Behind the wrist joint of a robot arm, a drive's electronics lie open for service. This part covers them and completes the arm's outer shape. Datum: the wrist's bending axis, in the arm's middle plane.
- It sits on a flat face 33 mm behind the plane. That face ends at a step 88 mm from the axis, towards the elbow.
- The arm's skin lies 45 mm behind the plane and 44 mm near the step. Its half width is 39 mm at the axis, 37.5 at 18 mm, 36 at 48 mm and 39.5 at 78 mm. Beyond the axis it closes as a drum of 39 mm radius with soft rims.
- M3 threads in the flat face, 42 mm towards the elbow at ±14 mm.
- The drive's sockets stand up to 39 mm behind the plane, with a 5.5 mm harness beside them.
- It is knocked and wiped, but carries nothing. 200 a year, painted like the arm.

The outside has to run on from the arm's skin, and the inside has to leave room for plugs. A printed ABS shell, filled and painted, follows that free shape without a mould.

The wall is 2 mm, so the inside lies 43 mm behind the plane and clears the sockets by about 4 mm. The shell stops 0.4 mm short of the step, which shows as an even seam.

The skin meets the flat face at a shallow angle in places and would run out to a feather edge there. The rim therefore stands square for its first millimetre. That edge survives knocks, and the part is printed standing on it.

Two Ø9 bosses go down to the flat face. Each has 2.5 mm of plastic under the sunk screw head, so an M3 × 8 screw reaches 5.5 mm into the metal.

The model, in FreeCAD:

```python
"""Forearm cap."""

import math
import FreeCAD as App
import Part
from FreeCAD import Vector


def grid(us, vs):
    return [(u, v) for u in us for v in vs]


def both(size, about=0):
    return (about - size, about + size)


CLEAR = {2.5: 2.9, 3: 3.4, 4: 4.5, 5: 5.5, 6: 6.6, 8: 9, 10: 11}
SINK = {2.5: 5.2, 3: 6.2, 4: 7.8, 5: 9.5, 6: 11, 8: 14.5, 10: 17.5}
SEAM = 0.4
WALL = 2  # plastic covers
FOREARM_ROWS = ((0, 39, 45, -45, 0.9, 0.9), (-18, 37.5, 45, -45, 0.85, 0.9), (-48, 36, 43, -45, 0.2, 0.7), (-78, 39.5, 42, -44, 0.03, 0.35),
                (-105, 41.5, 42, -42.5, 0, 0.1), (-133, 42, 42, -42, 0, 0))
FOREARM_CAP_Y, WRIST_CAP_TAIL, WRIST_CAP_SCREWS = -33, 88, grid([-42], both(14))
CAP_BOSS_D, CAP_SEAT = 9, 2.5
CAP_LAND = 1  # a cap's rim stands square this high, where its skin would run out to a feather edge


def block(xs, ys, zs):
    """A box between limits."""
    low = Vector(min(xs), min(ys), min(zs))
    return Part.makeBox(abs(xs[1] - xs[0]), abs(ys[1] - ys[0]), abs(zs[1] - zs[0]), low)


def drum(diameter, a, b, spots):
    """Cylinders from a to b along y, at spots (z, x)."""
    return [Part.makeCylinder(diameter / 2, abs(b - a), Vector(x, min(a, b), z), Vector(0, 1, 0)) for z, x in spots]


def counterbored(size, mouth, seat, end, spots):
    return drum(SINK[size], mouth, seat, spots) + drum(CLEAR[size], seat, end, spots)


def skin_section(z, half, back, front, full_back, full_front):
    """An outline at height z: half wide in x, from front to back in y. Fullness 0 is an ellipse and 1 nearly square."""
    middle, edges = (front + back) / 2, []
    for sx, y, full, flip in ((1, back, full_back, 1), (-1, back, full_back, -1), (-1, front, full_front, 1), (1, front, full_front, -1)):
        k, m = 0.414 + 0.536 * full, 0.776 + 0.224 * full
        poles = [Vector(sx * half * u, middle + (y - middle) * v, z) for u, v in ((1, 0), (1, k), (m, m), (k, 1), (0, 1))]
        curve = Part.BezierCurve()
        curve.setPoles(poles[::flip])
        edges.append(curve.toShape())
    return Part.Wire(edges)


def flowing(rows, count=26):
    """Rows at even steps on curves through the given ones that never overshoot them."""
    steps = [math.hypot(b[0] - a[0], max(abs(v - u) for u, v in zip(a[1:4], b[1:4]))) for a, b in zip(rows, rows[1:])]
    rates = [[(v - u) / h for u, v in zip(a, b)] for a, b, h in zip(rows, rows[1:], steps)]
    slopes = [rates[0], *([2 * p * q / (p + q) if p * q > 0 else 0 for p, q in zip(a, b)] for a, b in zip(rates, rates[1:])), rates[-1]]
    out = []
    for i in range(count):
        s, k = i * sum(steps) / (count - 1), 0
        while k < len(steps) - 1 and s > steps[k]:
            s, k = s - steps[k], k + 1
        t, h = s / steps[k], steps[k]
        out.append([(1 + 2 * t) * (1 - t) ** 2 * a + t * (1 - t) ** 2 * h * p + t * t * (3 - 2 * t) * b + t * t * (t - 1) * h * q
                    for a, b, p, q in zip(rows[k], rows[k + 1], slopes[k], slopes[k + 1])])
    return out


def skin(rows, wall=0, barrel=True):
    """A link's smooth body through falling rows (z, half, back, front, fullness, fullness), or the room inside a wall.
    With barrel it closes above its first row as a drum about y with softened rims."""
    rows = [(z, half - wall, back - wall, front + wall, *full) for z, half, back, front, *full in rows]
    if barrel:
        z, radius, back, front, *full = rows[0]
        for angle in (15, 30, 45, 58, 69, 77, 83):
            rise = math.sin(math.radians(angle))
            wide = (1 - rise ** 9) ** (1 / 9)
            rows = [(z + radius * rise, radius * math.cos(math.radians(angle)), back * wide, front * wide, *(f * (1 - 0.45 * rise ** 3) for f in full)), *rows]
    return Part.makeLoft([skin_section(*row) for row in flowing(rows)], True, False, False, 8)


rows = FOREARM_ROWS
face = FOREARM_CAP_Y
tail = WRIST_CAP_TAIL
screws = WRIST_CAP_SCREWS

way = math.copysign(1, face)
room = skin(rows, WALL)
room = room.cut(block(both(80), both(80), (-200, SEAM + WALL - tail)))
room = room.cut(drum(CAP_BOSS_D, face - way, way * 80, screws))

cap = skin(rows).common(block(both(80), (face + way * CAP_LAND, way * 80), (SEAM - tail, 80)))
rims = [f for f in cap.Faces if isinstance(f.Surface, Part.Plane) and abs(f.Surface.Axis.y) > 0.999]
cap = cap.fuse([f.extrude(Vector(0, -way * CAP_LAND, 0)) for f in rims]).removeSplitter()
cap = cap.cut(room)
cap = cap.cut(counterbored(3, way * 80, face + way * CAP_SEAT, face, screws))

result = cap
Part.show(result)
```
